The pod of a cargo drone has a thin lower shell, and inside it a channel-shaped keel that carries the batteries. This part ties the shell to the keel 450 mm behind the nose and holds the shell's shape there. Measured from the shell's rim and the centre line, the shell's inner face lies about 220 mm out at the rim and about 90 mm down at the bottom, and it widens slowly toward the rear. The keel is 344 mm wide outside, with bottom corners of 5.5 mm radius; its underside lies 78 mm below the rim, and its walls rise past the rim. Air load on this stretch of shell is about 100 N at top speed. The place is damp but sheltered, and 60 are needed a year.

The part fills the space between two known outlines, so a flat frame does the job. I cut it by laser from 6 mm plywood, which is light and bonds well to both neighbours; it still needs varnish against damp.

It is a U, open at the top, because the keel's walls run on past the rim. The opening is 345 mm wide, because the width of a keel bent from sheet can scatter by 0.5 mm. With only 0.1 mm a side for the bond, the opening would be 344.2 mm, and a keel of 344.5 mm wouldn't go in. At 345 mm that keel has 0.25 mm a side, and one of 344 mm has 0.5 mm; thickened epoxy fills the gap. The opening's corners have a radius of 4 mm, tighter than the keel's 5.5 mm, so the bend can't foul them. About 11.5 mm of wood remains under the middle of the keel, and the arms are about 47 mm wide at the rim.

The shell widens toward the rear but a laser cuts square, so the outer edge follows the narrower of the two sections at its faces. The 100 N spreads over some 344 x 6 mm of seat under the keel, or 0.05 MPa.

The part in CadQuery (millimetres):

```python
"""Front cradle, drawn lying flat: x runs across from the centre line, y up from the shell's rim, z toward the rear from the middle of the plywood."""

import math
import cadquery as cq

BOND = 0.15  # bond line between a skin and what carries it
RIM = 0.09  # half the bond line between two half shells
SEAT = 0.1  # gap under the keel
SIDE_GAP = 0.5  # gap on each side of the keel: room for the scatter of its bent width, and for the bond
PLY = 6
WING_Z = 378
POD_WALL = 2
POD_TOP = ((0, 45, 6, 2.2), (12, 88, 19, 2.2), (50, 130, 37, 2.4), (140, 172, 59, 2.8), (330, 210, 84, 3.4), (600, 230, 104, 3.4), (930, 236, 116, 3.4),
           (1230, 233, 110, 3.4), (1550, 224, 90, 3.4), (1810, 208, 60, 3.0), (1965, 172, 36, 2.5), (2030, 133, 25, 2.3), (2060, 88, 16, 2.2), (2070, 45, 5, 2.2))
POD_BOTTOM = tuple((x, half, deep, n) for (x, half, *_), deep, n in zip(
    POD_TOP, (8, 25, 54, 80, 91, 92, 92, 92, 92, 91, 72, 44, 22, 7), (2.2, 2.2, 2.6, 3.8, 6, 5.5, 5.5, 5.5, 5.5, 6, 3.6, 2.5, 2.2, 2.2)))  # underside
CRADLE_X = (450, 1740)
KEEL_HALF = 172
KEEL_Z = 300
SKIRT = 8
SIDES = (-1, 1)


def sin(degrees):
    return math.sin(math.radians(degrees))


def cos(degrees):
    return math.cos(math.radians(degrees))


def curve(points):
    return cq.Edge.makeSpline(points, parameters=list(range(len(points))))


def eased(rows):
    """The rows, and one more between each two, on curves that never overshoot them."""
    steps = [math.dist(a[:3], b[:3]) for a, b in zip(rows, rows[1:])]
    rates = [[(v - u) / h for u, v in zip(a, b)] for a, b, h in zip(rows, rows[1:], steps)]
    slopes = [rates[0], *([2 * p * q / (p + q) if p * q > 0 else 0 for p, q in zip(a, b)] for a, b in zip(rates, rates[1:])), rates[-1]]
    out = []
    for k, h in enumerate(steps):
        out += [rows[k], [(a + b) / 2 + h * (p - q) / 8 for a, b, p, q in zip(rows[k], rows[k + 1], slopes[k], slopes[k + 1])]]
    return [*out, rows[-1]]


def arch(x, half, high, n, side):
    """Half a section from rim to rim. Its sides lean in, for draft."""
    lean, points = min(0.06 * high, 0.3 * half), []
    for angle in range(0, 181, 9):
        r = (abs(cos(angle)) ** n + abs(sin(angle)) ** n) ** (-1 / n)
        points.append(cq.Vector(x, (half - lean * r * sin(angle)) * r * cos(angle), side * high * r * sin(angle)))
    return points


def skirted(edge, side):
    """Closes an arch by a skirt that reaches past its rim."""
    a, b = edge.startPoint(), edge.endPoint()
    out, down = (b - a).normalized() * (SKIRT / 8), cq.Vector(0, 0, -side * SKIRT)
    return cq.Wire.assembleEdges([edge, *cq.Wire.makePolygon([b, b + out + down, a - out + down, a]).Edges()])


def sunk(grid, depth):
    """A grid of points, moved in along its normals."""
    near = lambda items, k: (items[max(k - 1, 0)], items[min(k + 1, len(items) - 1)])
    return [[point - (near(row, j)[1] - near(row, j)[0]).cross(near(grid, i)[1][j] - near(grid, i)[0][j]).normalized() * depth for j, point in enumerate(row)] for i, row in enumerate(grid)]


def hull(rows, side, wall):
    """The room inside half a body with this wall, above or below z = 0."""
    grid, past_rim = sunk([arch(*row, side) for row in eased(rows)], side * wall), cq.Vector(0, 0, side * 0.4)
    for i, x in ((0, rows[0][0] + wall), (-1, rows[-1][0] - wall)):
        grid[i] = [cq.Vector(x, p.y, p.z) for p in grid[i]]
    return cq.Solid.makeLoft([skirted(curve([row[0] - past_rim, *row[1:-1], row[-1] - past_rim]), side) for row in grid])


def lining(room, side, x, thick):
    """Edge (y, z) of a frame that is bonded into this room at x, from rim to rim."""
    skin = max(room.Faces(), key=lambda face: face.Area())

    def reach(at, way):
        """Distance from the axis to the skin: the short piece of a long ray that the skin splits."""
        start = cq.Vector(at, 0, 0)
        ray = cq.Edge.makeLine(start, start + way.normalized() * 1000)
        return min(piece.Length() for piece in ray.split(skin).Edges())

    half, high = reach(x, cq.Vector(0, 1, side * 0.01)), reach(x, cq.Vector(0, 0, side))
    ways = [cq.Vector(0, half * cos(a), side * high * sin(max(a, 0.5))).normalized() for a in range(0, 91, 6)]
    edge = [way * min(reach(x + k * thick / 2, way) for k in SIDES) for way in ways]
    edge = [cq.Vector(p.y, p.z) for p in edge] + [cq.Vector(-p.y, p.z) for p in edge[-2::-1]]
    return [p + cq.Vector(0, side * RIM) for p in inset(edge, -side * 0.55 * BOND)]


def inset(points, depth):
    """A line of points, moved to its right."""
    along = [(points[min(k + 1, len(points) - 1)] - points[max(k - 1, 0)]).normalized() for k in range(len(points))]
    return [p + cq.Vector(t.y, -t.x) * depth for p, t in zip(points, along)]


def window(x0, x1, y0, y1, radius):
    """A rounded rectangle between these limits, as deep as the plywood."""
    return (
        cq.Workplane("XY")
        .center((x0 + x1) / 2, (y0 + y1) / 2)
        .rect(x1 - x0, y1 - y0)
        .extrude(PLY / 2, both=True)
        .edges("|Z")
        .fillet(radius)
    )


x = CRADLE_X[0]
top = 38

bottom = lining(hull(POD_BOTTOM, -1, POD_WALL), -1, x, PLY)[::-1]
half = KEEL_HALF + SIDE_GAP
result = (
    cq.Workplane("XY")
    .spline([(p.x, p.y) for p in bottom], parameters=list(range(len(bottom))))
    .close()
    .extrude(PLY / 2, both=True)
    .cut(window(-half, half, KEEL_Z - WING_Z - SEAT, top, 4))
)
```
